- Two hydraulic jacks lift the loading apron of a mining machine from below. This cross-piece spreads their push into the apron's frame.
- Datum: the deck's upper face, on the centre line.
- Above: the deck's underside, 19 mm down.
- In the middle: a closed trough, outer walls 302.7 mm to each side, underside 318.4 mm down, of 9.5 mm plate there.
- Outside: two upright arms that run to the apron's hinge, inner faces 357 mm to each side.
- Jacks: at 200 mm to each side, pinned 400 mm down in lugs that stand on this piece's rear face, 81 mm behind it. The lugs are welded to the trough's underside too. Each jack can push with 80 kN, up to 70 kN of it toward the deck.
- One per machine, 30 a year.

The jacks push under the trough, but the stiff members are beside it. A plate that reaches round the trough in a U joins them: S355, 19.05 mm thick, laser cut and welded to trough, deck and arms.

Each leg fills the 54.3 mm between trough wall and hinge arm but for 1 mm at the wall, up to the deck. The cross strip starts 0.2 mm under the trough and is 61.4 mm deep between the jacks; it tapers toward the arms.

The slot between the legs is 607.4 mm wide, which leaves 1 mm on each side of the trough. With a slot of 605.4 mm, just as wide as the trough, there is no play, and a trough that is welded slightly wide won't go in. The fillet welds bridge the gap.

That strip can't work alone: 70 kN × 104 mm / (19.05 × 61.4² / 6) = 610 MPa, which is over yield. Welded to the trough's underside it gains a flange. With 150 mm of that plate counted, I estimate 305 MPa at the jacks' full push. That is under the 345 of S355 this thick, but not by much, so the weld along the trough must be continuous.

The part in build123d (millimetres):

```python
"""Jack rib, drawn lying flat: x across the machine from its centre line, y up from the deck's upper face, z to the rear."""

import math
from functools import cache
from build123d import *

T10 = 9.53
T12 = 12.7
T19 = 19.05
APRON_HINGE = (-1050, 1075)
JACK_Y = 200
TROUGH = 290
WRAP = 100
PAN = -WRAP - 40
LIP_AT = (-3200, 470)
APRON_SLOPE = 20.5
APRON = Pos(LIP_AT[0], 0, LIP_AT[1]) * Rot(0, -APRON_SLOPE, 0)
WALL_OUT = TROUGH + T12
CRANK_S = 830
SHAFT_H = -150
ARM_PLATE_Y = 357
JACK_EYE = (1640, -400)
JACK_RIB = 1540
RIB_PLAY = 1  # between each leg and the trough's wall, so that the rib goes over a welded trough; the fillet weld bridges it


def toward(a, b):
    """The frame at a of the side view whose x points to b."""
    return Pos(a[0], 0, a[1]) * Rot(0, -math.degrees(math.atan2(b[1] - a[1], b[0] - a[0])), 0)


def point(on, x=0, y=0, z=0):
    return (on * Pos(x, y, z)).position


def side_view(on, spot):
    """Where spot, given in the frame on, lies in the side view that on itself is placed in."""
    p = point(on, spot[0], 0, spot[1])
    return p.X, p.Z


def both_sides(*half):
    """An outline that is symmetric about x = 0, from the corners of its right half."""
    return [*half, *((-p[0], *p[1:]) for p in half[::-1] if p[0])]


def outline(*points, mode=Mode.ADD):
    """A polygon; a third number rounds that corner."""
    if sum(a[0] * b[1] - a[1] * b[0] for a, b in zip(points, points[1:] + points[:1])) < 0:
        points = points[::-1]
    face = Face(Wire.make_polygon([p[:2] for p in points]))
    for x, y, r in (p for p in points if len(p) > 2):
        face = face.fillet_2d(r, [min(face.vertices(), key=lambda v: math.hypot(v.X - x, v.Y - y))])
    add(face, mode=mode)


HINGE_ON_APRON = side_view(APRON.inverse(), APRON_HINGE)
APRON_RUN = toward((CRANK_S, SHAFT_H), HINGE_ON_APRON)


@cache
def make_jack_rib():
    with BuildPart() as part:
        with BuildSketch():
            keel = side_view(APRON_RUN, (JACK_RIB + T19 - CRANK_S, PAN - T10))[1] - 0.2
            outline(*both_sides((WALL_OUT + RIB_PLAY, keel), (WALL_OUT + RIB_PLAY, -T19), (ARM_PLATE_Y, -T19), (ARM_PLATE_Y, -370), (JACK_Y + 60, JACK_EYE[1] + 20)))
        extrude(amount=T19)
    return part.part


result = make_jack_rib()
```
